A puppet robot's arm joints are pushed back by air acting on rolling diaphragms. This part closes the air end of one cylinder. Heights are from the joint face, on the cylinder's axis.

- The cylinder has a recess 29.6 mm in diameter and 0.7 deep. In its floor, a groove 1.35 deep on a 25.6 circle holds the diaphragm's 1.7 mm bead, which must be squeezed tight.
- M2 screws pass at (±5.7, ±18.25) into the frame beyond, and enter threads in the cylinder at (±15.3, ±10).
- The moving crown, 17.8 in diameter, rises to 12.5.
- An air fitting with an M5 stud, 4 long, enters on the axis; its foot is up to 10.4 across.
- Air pressure is 0.85 MPa, 0.95 at most.
- It rides on a moving arm, so grams count.
- 16 a year.

The part is round but for its screw ears, so I turn it from 6061-T6 from both ends and mill the ears afterwards.

A 29.54 mm spigot, 0.7 long, centres it in the recess. Its face presses the bead down to the groove's 1.35 mm, a squeeze of about a fifth. The chamber is 22.4 in diameter and its ceiling stands at 13.5, which leaves the crown 1 mm at the end of its travel.

The wall is 1.3 mm. At 0.95 MPa the hoop stress is 0.95 × 11.2 / 1.3 = 8 MPa, so machining sets the thickness, not strength. The roof is 1.5 mm, too thin for a thread, so a 12 mm neck rises 5 mm above it and gives the M5 port 6.5 mm.

The flange is 3 mm thick with eight ears instead of a full rim, which saves weight. Pressure out to the bead pulls with 489 N, 61 N a screw.

CAD program (CadQuery, mm):

```python
"""Air bonnet. Z runs along the cylinder's axis toward the air port; the joint face is at z = 53.5."""

from math import atan2, degrees, hypot
import cadquery as cq

PLATE_T, PLATE_IN = 4.5, 16
SPLIT_AT = 53.5
SEAT_AT = 52.8
LUG_TOP = 56.5
CEILING = 67
FLANGE_D = 31.6
PILOT_D = 29.6
BONNET_D = 25
CHAMBER_D = 22.4
EAR_R = 2.1
PLATE_EARS = [(u * 5.7, v * (PLATE_IN + PLATE_T / 2)) for u in (1, -1) for v in (1, -1)]
FREE_EARS = [(u * 15.3, v * 10) for u in (1, -1) for v in (1, -1)]
AIR_TOP, AIR_NECK_D, AIR_PORT_AT = 68.5, 12, 73.5       # M5 port
CLEAR = {2: 2.2, 2.5: 2.7, 3: 3.4, 4: 4.5}


def eared_flange():
    """Flange that cylinder and bonnets share: a disc with eight ears."""
    thickness = LUG_TOP - SPLIT_AT
    flange = cq.Workplane("XY", origin=(0, 0, SPLIT_AT)).circle(FLANGE_D / 2).extrude(thickness)
    for x, y in PLATE_EARS + FREE_EARS:
        k = 1 - 2.5 / hypot(x, y)
        ear = (
            cq.Workplane("XY", origin=(0, 0, SPLIT_AT))
            .center(x * k, y * k)
            .slot2D(5 + 2 * EAR_R, 2 * EAR_R, degrees(atan2(y, x)))
            .extrude(thickness)
        )
        flange = flange.union(ear)
    return flange


def bonnet_dome():
    """Outside of the bonnet from its port down to the pilot, solid."""
    pilot = PILOT_D / 2 - 0.03
    return (
        cq.Workplane("XZ")
        .moveTo(0, AIR_PORT_AT)
        .lineTo(AIR_NECK_D / 2 - 0.5, AIR_PORT_AT)
        .lineTo(AIR_NECK_D / 2, AIR_PORT_AT - 0.5)
        .lineTo(AIR_NECK_D / 2, AIR_TOP + 1)
        .tangentArcPoint((1, -1))
        .lineTo(BONNET_D / 2 - 3, AIR_TOP)
        .tangentArcPoint((3, -3))
        .lineTo(BONNET_D / 2, LUG_TOP + 1.5)
        .lineTo(BONNET_D / 2 + 1.5, LUG_TOP)
        .lineTo(pilot, SPLIT_AT)
        .lineTo(pilot, SEAT_AT + 0.3)
        .lineTo(pilot - 0.3, SEAT_AT)
        .lineTo(0, SEAT_AT)
        .close()
        .revolve(360, (0, 0, 0), (0, 1, 0))
    )


# The chamber
chamber = (
    cq.Workplane("XZ")
    .moveTo(0, SEAT_AT)
    .lineTo(CHAMBER_D / 2, SEAT_AT)
    .lineTo(CHAMBER_D / 2, CEILING - 1.8)
    .tangentArcPoint((-1.8, 1.8))
    .lineTo(0, CEILING)
    .close()
    .revolve(360, (0, 0, 0), (0, 1, 0))
)

cap = eared_flange().union(bonnet_dome()).cut(chamber)
cap = cap.faces(">Z").workplane().hole(5)
cap = cap.pushPoints(PLATE_EARS + FREE_EARS).hole(CLEAR[2])

result = cap
```
